A cable carrier loops behind a lift mast and brings two leads to the moving carriage. Design the arm that holds its moving end.

All positions are from the carrier's last pin, in one vertical plane, the arm's mounting face:
- The carrier's end piece is 46 mm wide, with M5 threads 24 and 42 mm below the pin. Its links swing within 15 mm of the pin.
- The carriage offers the edges of two upright 6 mm plates, centred 397 and 443 mm forward, from 42 to 143 mm below the pin.
- Cable clamps, 46 × 20 mm with one M5 screw each, sit 118 mm below the pin, and 200 mm forward and 88 mm below it.
- Carrier and leads pull with up to 50 N in any direction.

It travels at 0.11 m/s in dust and damp. Yearly need: 50.

Everything the arm meets lies in one plane, so a flat plate does it without bends: 10 mm S235, laser-cut, welded to the carriage and zinc plated with it.

The arm is 88 mm deep, from 50 to 138 mm below the pin, which fits the plates' edges. It runs 4 mm past the outer side of the farther plate, so both can be welded along their edges.

At the carrier, a tongue 60 mm wide rises to 17 mm below the pin. That supports the end piece and leaves the links 2 mm to swing. Two 5.5 mm holes take its screws from the far side. The clamps get M5 threads in the plate itself.

Sideways is the weak direction: 50 N at about 394 mm gives 13 MPa and a deflection of 0.7 mm.

The part in CadQuery (millimetres):

```python
"""Carrier arm."""

import cadquery as cq

CLEAR = {4: 4.5, 5: 5.5, 6: 6.6, 8: 9, 10: 11, 12: 13.5, 14: 15.5, 16: 17.5, 20: 22}  # clearance holes
THIN = 6
PLATE = 10
FORK_Y = 23
FORK_OUT = FORK_Y + THIN / 2
CARRIER_H = 30
CARRIER_W = 46
CARRIER_Y = 420
CARRIER_END_Z = 1658
CARRIER_SCREWS = (-42, -24)
REACH_BOTTOM, REACH_TOP = 1520, 1608
RELIEF_DROP = 118  # a clamp below each end of a carrier takes the strain off its cables
ARM_HOLDER_Y, ARM_HOLDER_Z = 220, 1570


def make_carrier_arm():
    """Runs back from the carriage's two plates to the carrier's moving end.

    The origin is level with the carrier's last pin, at mid-thickness, half a plate from the mounting face; x points to the rear and y up.
    """
    front, half, bottom, top = -FORK_OUT - 4 - CARRIER_Y, CARRIER_W / 2 + 7, REACH_BOTTOM - CARRIER_END_Z, REACH_TOP - CARRIER_END_Z
    saddle = -CARRIER_H / 2 - 2
    near = cq.selectors.NearestToPointSelector
    return (
        cq.Workplane("XY")
        .polyline([(front, bottom), (half, bottom), (half, saddle), (-half, saddle), (-half - 20, top), (front, top)])
        .close()
        .pushPoints([(0, z) for z in CARRIER_SCREWS])
        .circle(CLEAR[5] / 2)
        .pushPoints([(0, -RELIEF_DROP), (ARM_HOLDER_Y - CARRIER_Y, ARM_HOLDER_Z - CARRIER_END_Z)])
        .circle(2.5)
        .extrude(PLATE / 2, both=True)
        .edges(near((half, bottom, 0)) + near((-half - 20, top, 0)))
        .fillet(15)
        .edges("|Z and >Y")
        .fillet(8)
        .edges("|Z and <X")
        .fillet(3)
    )


result = make_carrier_arm()
```
